This is the first, rigid link of a monitor arm, between the post and the elbow. Datum: the post's axis and the underside of the hub. The post is 32 mm across and runs on up through the hub. There the link sits on a slit plastic sleeve, 36.4 mm across at the bottom, narrowing 1° upward and 34.5 mm high; an M6 set screw 21 mm up must be able to press on it. The elbow's axis is vertical, 290 mm out. From 97.5 mm up it needs a 30 mm spigot with 1° of taper, 38 mm high, then a 16 mm neck to 44.3 mm, with an M10 thread and a 3 mm key on top. Two 6 mm leads, plugs fitted, run along the link under a strip 30 mm wide held by one M4 screw. The screen's 88 N acts up to 442 mm beyond the elbow, in line or square to the link. The finish is on show in an office. 50,000 are wanted yearly.

In line, the load bends the link; with the elbow square it twists it with 88 N × 0.442 m = 39 N m. Plugs rule out a closed tube, so the link is a channel, open below, and needs help against twist.

Crossed ribs 4.6 mm thick, in five bays of 36 mm, brace the channel. They stop 10 mm short of its mouth to leave the cable way, where a pillar takes the strip's screw. Near the elbow two 5.5 mm keels run into a ring under the spigot.

It is die-cast in aluminium A380, parted along its lower edge, with 1° of draft and a roof that thickens from 4 mm at the hub to 6.7 mm at the elbow. The spigot is cast on, hollow, and used without turning, since its taper is the draft. Only the threads are machined.

The top climbs from 41 mm at the hub to 97.5 mm at the elbow. Where the keels meet the ring is the most loaded spot, and the first castings should be load-tested there.

CAD program (CadQuery, mm):

```python
"""Lower link."""

from math import atan2, degrees, hypot, radians, tan
import cadquery as cq

DRAFT = 1
LEAN = tan(radians(DRAFT))
WALL, SKIN, RIB, ROOT_R = 3.5, 2, 3, 0.7  # castings, plastic covers, ribs and their roots
FAR = 400
POLE_D = 32
BARREL_R, BARREL_H, FLANGE = 22.5, 39.5, 4.5
SPIGOT_R = 15
NECK_R = 8
SPIGOT_BOSS = 17
KEY_W = 3
RECESS_H = 2
THRUST_T = 1
WAVE_H = 1.3
CAP_T = 2
LINK_L, LINK_H = 290, 97.5
LINK_TOP, LINK_EDGE = [(0, 41), (221, LINK_H)], [(17, 12), (231, 88)]
TRAY_HALF, TRAY_H, TRAY_R, CHANNEL_HALF, DRAG_Z = 19.5, 8, 3, 15.5, 21  # the step under the link, and the open channel in it
ELBOW_ROOF, LINK_WALL, LINK_RIB, WEDGE_X = 6.7, 4, 4.6, 16
HUB_BORE = 18.2
SLEEVE_H = 34.5
BAY, BAYS, FIRST_BAY, KEEL_X, KEEL_Y, KEEL_T = 36, 5, 22, 190, 6, 5.5  # ribs
DUCT_H = 10
LID_X = FIRST_BAY + 3.5 * BAY + 2
PITCH = {4: 0.7, 6: 1, 8: 1.25, 10: 1.5}


def outline(points):
    """A polygon of (x, y) or (x, y, corner radius)."""
    sketch = cq.Sketch().polygon([p[:2] for p in [*points, points[0]]])
    for x, y, *radius in points:
        if sum(radius):
            sketch = sketch.vertices(cq.selectors.NearestToPointSelector((x, y, 0))).fillet(radius[0]).reset()
    return sketch


def both_ways(half):
    """An outline from its half at +y."""
    return half + [(x, -y) for x, y in half[::-1]]


def across(points):
    """A side outline (x, z), extruded right across the part."""
    return cq.Workplane("XZ", origin=(0, FAR, 0)).placeSketch(outline(points)).extrude(2 * FAR)


def turned(points):
    """An outline (r, z), revolved about z."""
    return cq.Workplane("XZ").placeSketch(outline(points)).revolve(360, (0, 0, 0), (0, 1, 0))


def above(plane, offset):
    """The space above a plane."""
    return cq.Workplane(plane).workplane(offset=offset).box(2 * FAR, 2 * FAR, FAR, centered=(True, True, False))


def without(body, tools):
    """A body with several others cut from it."""
    return cq.Workplane(obj=body.val().cut(*[tool.val() for tool in tools]).clean())


def pilot(d, depth):
    """Diameter and depth of the drill that goes before a tap."""
    return round(d - PITCH[d] + 0.04, 1), depth + 2 * PITCH[d]


def drill(body, bores):
    """Cuts tapped holes (at, along, diameter, depth), with their drill points, from a body."""
    holes = []
    for at, along, tap_d, tap_depth in bores:
        d, depth = pilot(tap_d, tap_depth)
        hole = turned([(0, 0), (tap_d / 2, 0), (tap_d / 2, tap_depth), (d / 2, tap_depth), (d / 2, depth),
                       (0, depth + d / 2 / tan(radians(59)))])
        holes.append(cq.Workplane(obj=hole.val().moved(cq.Location(cq.Plane(at, normal=along)))))
    return without(body, holes)


def cross_bore(x, z, d, y0, y1):
    return (x, y0, z), (0, -1, 0), d, y0 - y1


def rib(a, b, z, height, thickness=RIB):
    """A drafted rib from a to b in plan, rooted at z; it hangs if the height is negative."""
    return (
        cq.Workplane("XY", origin=((a[0] + b[0]) / 2, (a[1] + b[1]) / 2, z))
        .transformed(rotate=(0, 0, degrees(atan2(b[1] - a[1], b[0] - a[0]))))
        .rect(hypot(b[0] - a[0], b[1] - a[1]), thickness)
        .extrude(height, taper=DRAFT)
    )


def filleted(room):
    """The pockets of a core that draws downward, with their inside corners rounded."""
    pockets = []
    for pocket in room.solids().vals():
        walls = [(face, face.Edges()) for face in pocket.Faces() if face.normalAt().z > -0.5]
        sharp = [e for i, (a, of_a) in enumerate(walls) for b, of_b in walls[i + 1:] for e in of_a
                 if any(e.isSame(other) for other in of_b)
                 and a.normalAt(e.positionAt(0.5)).dot(b.normalAt(e.positionAt(0.5))) < 0.9]
        pockets.append(cq.Workplane(obj=pocket).newObject(sharp).fillet(ROOT_R))
    return pockets


SPIGOT_H = FLANGE + BARREL_H - RECESS_H + THRUST_T + WAVE_H  # the elbow's barrel turns on the spigot, under a cap that is screwed home on its top
CEILING = BARREL_H - RECESS_H - RIB
SHOULDER_Z = FLANGE + CEILING - 1


def spigot(foot, shoulder=SHOULDER_Z):
    """A hollow, keyed spigot standing on z = 0, its wall carried down to foot."""
    root = SPIGOT_R - WALL
    post = turned([(0, foot), (SPIGOT_R + 0.3 + foot * LEAN, foot), (SPIGOT_R + 0.3, -1), (SPIGOT_R, 0), (SPIGOT_R - shoulder * LEAN, shoulder, 1),
                   (NECK_R, shoulder), (NECK_R - 0.1, SPIGOT_H), (0, SPIGOT_H)])
    post = post.union(rib((-NECK_R + 0.4, 0), (NECK_R - 0.4, 0), SPIGOT_H, CAP_T - 0.1, KEY_W))
    boss, inside = SPIGOT_H - SPIGOT_BOSS, shoulder - WALL
    return post, turned([(0, foot), (root - foot * LEAN, foot), (root - inside * LEAN, inside, 1),
                         (NECK_R - 0.5, inside, 1), (NECK_R - 0.8, boss), (0, boss)])


def spigot_bore(x, z):
    return (x, 0, z + SPIGOT_H + CAP_T), (0, 0, -1), 10, SPIGOT_BOSS + CAP_T + 3.5


def height(line, x):
    (x0, z0), (x1, z1) = line
    return z0 + (z1 - z0) * min((x - x0) / (x1 - x0), 1)


def link_line(line, drop=0, radius=0):
    """The top or lower edge of the link in side view, level beyond its ends."""
    return [(-1, line[0][1] - drop), *[(x, z - drop, radius) for x, z in line if x], (LINK_L + 2 * BARREL_R, line[1][1] - drop)]


def link_body(half, upper, lower, way=1):
    """A round-ended bar between two lines, flared in plan so that its draft leaves it evenly wide."""
    z = 0 if way > 0 else LINK_H
    near, far = half - 0.3 + abs(LINK_EDGE[0][1] - z) * LEAN, half + abs(LINK_EDGE[1][1] - z) * LEAN
    return (
        cq.Workplane(cq.Plane((0, 0, z), (1, 0, 0), (0, 0, way)))
        .polyline(both_ways([(LINK_L, far), (LINK_EDGE[1][0], far), (0, near)]))
        .threePointArc((LINK_L + far, 0), (LINK_L, far))
        .close()
        .extrude(LINK_H + 1, taper=DRAFT)
        .intersect(across(upper + lower[::-1]))
    )


def rim(body, up):
    """The edges between a link body's flanks and its top (up 1) or bottom (-1)."""
    flanks, lids = ([e for f in body.faces().vals() if test(f.normalAt()) for e in f.Edges()]
                    for test in (lambda n: abs(n.z) < 0.1 and n.x > -0.9, lambda n: up * n.z > 0.5))
    return body.newObject([e for e in lids if any(e.isSame(other) for other in flanks)])


def hub(way=1, grown=0):
    """The hub, widest at the link's lower edge; inside the link (way -1) it widens on upward."""
    r, z = BARREL_R + grown, LINK_EDGE[0][1]
    return turned([(0, 0), (r - z * LEAN, 0), (r, z), (r - way * (LINK_H - z) * 1.1 * LEAN, LINK_H), (0, LINK_H)])


LINK_BACK = cq.Plane((0, 0, LINK_TOP[0][1]), normal=(LINK_TOP[0][1] - LINK_H, 0, LINK_TOP[1][0]))
LID = cq.Plane((LID_X, 0, height(LINK_EDGE, LID_X) - TRAY_H),
               normal=(LINK_EDGE[0][1] - LINK_EDGE[1][1], 0, LINK_EDGE[1][0] - LINK_EDGE[0][0]))
LINK_BORES = [spigot_bore(LINK_L, LINK_H), cross_bore(0, DRAG_Z, 6, BARREL_R, HUB_BORE - 3.5),
              (LID.toWorldCoords((0, 0, SKIN)).toTuple(), LID.zDir.toTuple(), 4, 9.5)]


def hub_room():
    top = SLEEVE_H + 0.2
    return turned([(0, 0), (HUB_BORE, 0), (HUB_BORE - top * LEAN, top), (POLE_D / 2 + 0.8, top), (POLE_D / 2 + 0.4, 2 * top), (0, 2 * top)])


machined = True

top, edge, (start, knee) = link_line(LINK_TOP), link_line(LINK_EDGE), LINK_TOP
roof = [(-1, start[1] - LINK_WALL), (knee[0] - 5, LINK_H - ELBOW_ROOF), (top[-1][0], LINK_H - ELBOW_ROOF)]

boss = hub().cut(above(LINK_BACK, -0.2)).faces(">Z").edges().fillet(1.5)

step = link_body(TRAY_HALF, link_line(LINK_EDGE, -1), link_line(LINK_EDGE, TRAY_H, 20), -1)
step = rim(step, -1).fillet(TRAY_R)

channel = link_body(CHANNEL_HALF, roof, link_line(LINK_EDGE, TRAY_H + 3))
channel = without(channel, [hub(-1, 0.1), across([(-1, -5), (WEDGE_X, -5), (WEDGE_X + LINK_H * LEAN, LINK_H), (-1, LINK_H)])])

# crossed ribs against twist, and two keels and a ring at the elbow
bays = [(FIRST_BAY + bay * BAY, side * 1.2 * CHANNEL_HALF) for bay in range(BAYS) for side in (1, -1)]
ring = turned([(0, 0), (TRAY_HALF, 0), (TRAY_HALF - 30 * LEAN, -30), (0, -30)]).translate((LINK_L, 0, LINK_H))
room = without(
    channel,
    [rib((x - BAY / 20, y), (x + BAY + BAY / 20, -y), height(LINK_TOP, x + BAY), -55, LINK_RIB) for x, y in bays]
    + [rib((KEEL_X, y), (LINK_L, y), LINK_H, -45, KEEL_T) for y in (KEEL_Y, -KEEL_Y)]
    + [ring],
)

# the cable way
start, end = (height(LINK_EDGE, x) - TRAY_H + DUCT_H for x in (0, KEEL_X))
duct = channel.intersect(across([(0, -10), (0, start), (KEEL_X, end, 20), (LINK_L, end), (LINK_L, -10)]))

# for the cover's screw
pillar = rib((LID_X - 8, 0), (LID_X + 4, 0), height(LINK_TOP, LID_X - 8) - 1, -30, 8.8).intersect(above(LID, SKIN))

post, hollow = spigot(-ELBOW_ROOF)
hollow = hollow.union(
    turned([(0, -ELBOW_ROOF), (CHANNEL_HALF, -ELBOW_ROOF, 1), (CHANNEL_HALF + 20 * LEAN, -ELBOW_ROOF - 20), (0, -ELBOW_ROOF - 20)])
)

link = link_body(BARREL_R, link_line(LINK_TOP, 0, 20), edge)
link = rim(link, 1).fillet(1.5).union(step)
link = without(link, [*filleted(room), duct])
link = link.union(boss).union(pillar).union(post.translate((LINK_L, 0, LINK_H)))
link = without(link, [hub_room(), hollow.translate((LINK_L, 0, LINK_H))])
if machined:
    link = drill(link, LINK_BORES)

result = link
```
